Background: a drone's satellite receiver is a 66 mm puck with a compass inside. It sits on top of a thin mast and needs a seat there.

Requirements:
- The mast is a 4 mm aluminium rod, cut square, and may reach the seat's top face but not beyond it.
- The puck weighs 32 g. Its underside is flat over a 54 mm circle and has no screw holes; double-sided foam tape will hold it.
- The puck must sit square to the mast.
- A sideways knock of 10 N, 7 mm above the seat, mustn't tear it off.
- No magnetic material near the compass.
- The puck's cable hangs beside the mast and needs its way down.
- One per drone, 100 a year.

Tape needs area and the rod needs length, so the seat is a thin disc on a short hub, turned in one piece from 6061, which doesn't disturb the compass.

The disc is 20 mm across and 1.2 thick. It gives the tape about 300 mm², and the knock's 70 N mm stresses that by only about 0.1 MPa at the edge. It covers little of the 54 mm flat, so the cable can leave the puck close to the mast.

The hub makes the whole part 8 mm long, two rod diameters, and that length holds the disc square while the glue sets. The bore is 4.1 mm and goes right through, so the rod can be set flush with the top face. Outside, the hub tapers from 9 to 6 mm and leaves 0.95 mm of wall at its lower end.

The model, in OpenSCAD:

```openscad
// Puck seat.

$fn = 96;

BOND = 0.1;  // on the diameter of a bonded seat
MAST_D = 4;
SEAT_H = 8;

eps = 0.01;

PUCK_SEAT = [[10, 0], [10, -1.2], [4.5, -1.2], [3, -SEAT_H]];

// The solid that a profile of [radius, z] corners, closed along the axis, gives about z.
module solid_of(profile) {
    rotate_extrude()
        polygon(concat(
            [[0, profile[0][1]]],
            profile,
            [[0, profile[len(profile) - 1][1]]]
        ));
}

difference() {
    solid_of(PUCK_SEAT);
    translate([0, 0, -SEAT_H - eps])
        cylinder(h = SEAT_H + 2 * eps, d = MAST_D + BOND);
}
```
